Two thrust bearings, 17 x 40 x 12 mm, must be carried on the end of a 15 mm roller screw that turns at 3,000 rpm and pushes or pulls 7,562 N, and this adapter joins them to it. From the face of the screw's 19 mm shoulder, the screw tapers by 1:20 on the diameter, from 13.905 mm to 12.305 mm at 32 mm; the inner rings, 25.5 mm across at their ends, lie from 4 to 28 mm, and behind them a spacer with a cup 17.04 mm wide and 5 mm deep passes on a lock nut's 10 kN. The adapter must run true and come to rest against the shoulder, in grease; yearly need, 400.

The screw's shoulder stands only 1 mm a side above a 17 mm bearing bore, too little to seat a ring. So the sleeve brings its own collar, 25 mm across and 4 mm thick. With clamp and thrust together, its root sees 17,600 N / (π x 17 x 4) = 82 MPa in shear.

The wall is as thin as 1.65 mm beside the collar, so the sleeve is 42CrMo4, turned, hardened and ground. Seat and collar face are ground together, to run true with each other. A wheel can't grind the corner between them sharp, and a sharp one would raise the stress at the collar's root. So it has a radius of 0.3 mm, which clears the ring's 0.5 mm chamfer and spares the thin wall an undercut.

The seat is 17.01 mm, a light press. The tapered bore is ground 0.005 mm wider than drawn, from 13.905 mm to 12.305 mm, so that the bare sleeve just meets the shoulder. The press closes it by about as much, which on a 1:20 taper holds the sleeve 0.1 mm off the shoulder. The lock nut then draws it home, tight on the taper.

At 32 mm long, it ends 1 mm short of the cup's floor, so the nut's force goes through the rings.

CAD program (CadQuery, mm):

```python
"""Taper sleeve A. Its bore is drawn as the bearings' press leaves it, and is ground 0.005 wider. The bearings' seat and their shoulder are ground together."""

import cadquery as cq

EDGE = 0.5  # broken edges and lead-ins
BEARING_PRESS = 0.01  # on the diameter of the taper sleeve, k5
COLLAR_FILLET = 0.3  # between the bearings' seat and their shoulder, as the wheel leaves it: clears the ring's 0.5 chamfer
TAPER = 1 / 20  # of the screw's seat in its sleeve, on the diameter: it centres the screw, whose shoulder bears the thrust
SLEEVE_NOSE = 4

# thrust bearings and coupling
bearing = (17, 40, 12)
ring_w = (12, 12)  # inner ring, outer ring
collar, collar_t = 25, 4  # of the taper sleeve: diameter, thickness
lock_thread = (12, 1)

taper_l = collar_t + 2 * ring_w[0] + SLEEVE_NOSE
taper_small = lock_thread[0] + 0.3
taper_large = taper_small + TAPER * taper_l


def half_section(points):
    """Half the section of a turned piece, from (diameter, distance behind the front face)."""
    return cq.Workplane("XZ").polyline([(d / 2, -s) for d, s in points]).close()


d = bearing[0] + BEARING_PRESS
sleeve = (
    half_section([
        (taper_large - TAPER * EDGE, EDGE), (taper_large + 2 * EDGE, 0), (collar - 2 * EDGE, 0), (collar, EDGE), (collar, collar_t), (d, collar_t),
        (d, taper_l - EDGE), (d - 2 * EDGE, taper_l), (taper_small, taper_l)])
    .revolve(360, (0, 0), (0, 1))
    .edges("%CIRCLE")
    .filter(lambda e: abs(e.radius() - d / 2) < 0.01 and abs(e.Center().z + collar_t) < 0.01)
    .fillet(COLLAR_FILLET)
)

result = sleeve
```
